Where a cable bundle about 22 mm thick leaves the top of a fixed steel tube inside a robot's turret, it would rub on the tube's rim each time the turret swings through ±165°. This part protects it, and turns with the turret. Its seat in the turret faces down: 46 mm across and 3 mm deep, with a 34 mm cable hole going on above. Measured down from the floor of that seat, the tube's rim is at 4 mm; the tube has a 37 mm bore and is on the same axis. There is no room for screws, and the maker needs 400 a year.

The cables should touch only something smooth that moves with them, so the liner reaches down inside the tube and covers its rim. I turn it from acetal, which slides on cable jackets and does no harm if it brushes the steel.

A collar 3 mm thick fills the seat and is 0.08 mm larger than it, so a press fit holds the part without screws. Below the collar a sleeve of 35.6 mm runs 21 mm down, 20 mm of it inside the tube. It clears the tube's bore by 0.7 mm all round, enough for the two to turn freely. The bore is 32 mm, which leaves a 1.8 mm wall and 10 mm of slack round the bundle. Both ends of the bore are chamfered, since a sharp edge there would only move the wear to a new place.

The part in FreeCAD (millimetres):

```python
"""J1 tube liner, the way up it is fitted: z = 0 is the sleeve's lower end, and the collar's top, at z = 24, lies against the floor of the turret's seat."""

import FreeCAD as App
import Part
from FreeCAD import Vector

LEAD = 0.5  # lead-in chamfer of seats and spigots


def turned(profile):
    """Revolves a profile of (radius, z) about the z axis."""
    points = [Vector(r, 0, z) for r, z in profile]
    face = Part.Face(Part.makePolygon(points + points[:1]))
    return Part.makeSolid(face.revolve(Vector(0, 0, 0), Vector(0, 0, 1), 360))


J1_TUBE_BORE = 37
LINER_D = 46
LINER_LENGTH = 24

sleeve_r = (J1_TUBE_BORE - 1.4) / 2
collar_r = (LINER_D + 0.08) / 2
collar_z = LINER_LENGTH - 3
bore_r = 32 / 2

LINER = turned([
    # bore, from the bottom up
    (bore_r + LEAD, 0),
    (bore_r, LEAD),
    (bore_r, LINER_LENGTH - LEAD),
    (bore_r + LEAD, LINER_LENGTH),
    # collar
    (collar_r - LEAD, LINER_LENGTH),
    (collar_r, LINER_LENGTH - LEAD),
    (collar_r, collar_z + LEAD),
    (collar_r - LEAD, collar_z),
    # sleeve
    (sleeve_r, collar_z),
    (sleeve_r, LEAD),
    (sleeve_r - LEAD, 0),
])

result = LINER
Part.show(result)
```
